Two flat spring legs of a drone have to be joined to a pad under its belly, by one part that the depot can unbolt. Datum: the centre of the pad's underside.

- The pad's face is 29 mm fore and aft by 77 across, with four M4 screws at 16 x 60 mm.
- Each leg is 28 mm wide and 4 thick, and slopes down and outward at 53° to the horizontal. The plane of its outer face meets the pad's plane 53.5 mm from the centre.
- Measured down the slope from there, the leg's upper end lies at 13 mm and its two M4 holes at 27, 14 mm apart fore and aft. The foot touches the ground at 216.
- Load: 250 N upward at each foot.
- Mud, rain, stones.
- Yearly need: 150.

A landing bends this part rather than stretching it, so thickness goes where the moment is. The bar under the pad is 6 mm thick. At its screws, 250 N x 154 mm acts on 19.4 mm of net width: 331 MPa. The sloping arms are 5 mm thick and bear 352 MPa at their holes. Both stay below the roughly 500 MPa at which 7075-T6 yields.

Bending it from plate would be cheaper, but in this temper the alloy cracks at such tight bends. I mill the profile from a block, 28 mm wide like the legs, with 8.5 mm radii inside and outside each bend. The inner radius ends before the leg's upper end, so the leg lies flat.

Each arm runs 12 mm past the leg's screws. The landing force pushes the leg against that end, so the screws hold it from prying away. They also keep it from sliding up the arm, against 250 N x sin 53° = 200 N. All eight holes are 4.3 mm, drilled square to their faces.

Bare 7075 pits in mud and rain, so I have the yoke anodised after drilling, 15 µm thick, and sealed. The film narrows each hole by less than 0.02 mm, and the M4 screws still pass freely.

The part in FreeCAD (millimetres):

```python
"""Leg yoke, anodised after drilling. x points to the drone's left, y up and z forward; the centre of the pad's underside is at (0, -144.5, 0)."""

import math
import FreeCAD as App
import Part
from FreeCAD import Vector

LEG_TOP, LEG_ANGLE = (35, -120), 53
LEG_W = 28
LEG_SCREWS = (14, 58)
YOKE_Z, YOKE_T, YOKE_ARM, YOKE_REACH, YOKE_BEND, YOKE_SCREWS = -144.5, 6, 5, 70, 8.5, (16, 60)


def bore(at, along, diameter, depth):
    """The room that a drill leaves."""
    return Part.makeCylinder(diameter / 2, depth, at, along)


def leg_frame():
    """The left leg's frame: x runs down the leg, y out of it."""
    return App.Placement(Vector(*LEG_TOP, 0), App.Rotation(Vector(0, 0, 1), -LEG_ANGLE))


def yoke_outline():
    """Seen from ahead: a bar under the belly, and an arm for each leg."""
    sin, cos = math.sin(math.radians(LEG_ANGLE)), math.cos(math.radians(LEG_ANGLE))
    reach = lambda y, out: (LEG_TOP[1] + out * cos - y) / sin
    half = [leg_frame().multVec(Vector(s, out, -LEG_W / 2)) for s, out in (
        (reach(YOKE_Z, YOKE_ARM), YOKE_ARM),
        (YOKE_REACH, YOKE_ARM),
        (YOKE_REACH, 0),
        (reach(YOKE_Z - YOKE_T, 0), 0))]
    points = [Vector(-p.x, p.y, p.z) for p in half] + half[::-1]
    return Part.Face(Part.makePolygon(points + points[:1]))


def yoke_holes():
    """For the pad's screws and the legs', in the yoke's own frame: mouth, way, diameter, depth."""
    leg = leg_frame()
    way = leg.Rotation.multVec(Vector(0, -1, 0))
    seats = [(Vector(i * YOKE_SCREWS[1] / 2, YOKE_Z - YOKE_T, j * YOKE_SCREWS[0] / 2), Vector(0, 1, 0))
             for i in (1, -1) for j in (1, -1)]
    for side in (1, -1):
        p = leg.multVec(Vector(LEG_SCREWS[1], YOKE_ARM, side * LEG_SCREWS[0] / 2))
        seats += [(Vector(i * p.x, p.y, p.z), Vector(i * way.x, way.y, 0)) for i in (1, -1)]
    return [(at, along, 4.3, YOKE_T + 2) for at, along in seats]


yoke = yoke_outline().extrude(Vector(0, 0, LEG_W))
# the bends between the bar and the arms, inside and outside
bends = [e for e in yoke.Edges
         if abs(e.CenterOfMass.z) < 0.01 and e.CenterOfMass.y > YOKE_Z - YOKE_T - 0.01]
yoke = yoke.makeFillet(YOKE_BEND, bends)
yoke = yoke.cut([bore(*hole) for hole in yoke_holes()])

result = yoke
Part.show(result)
```
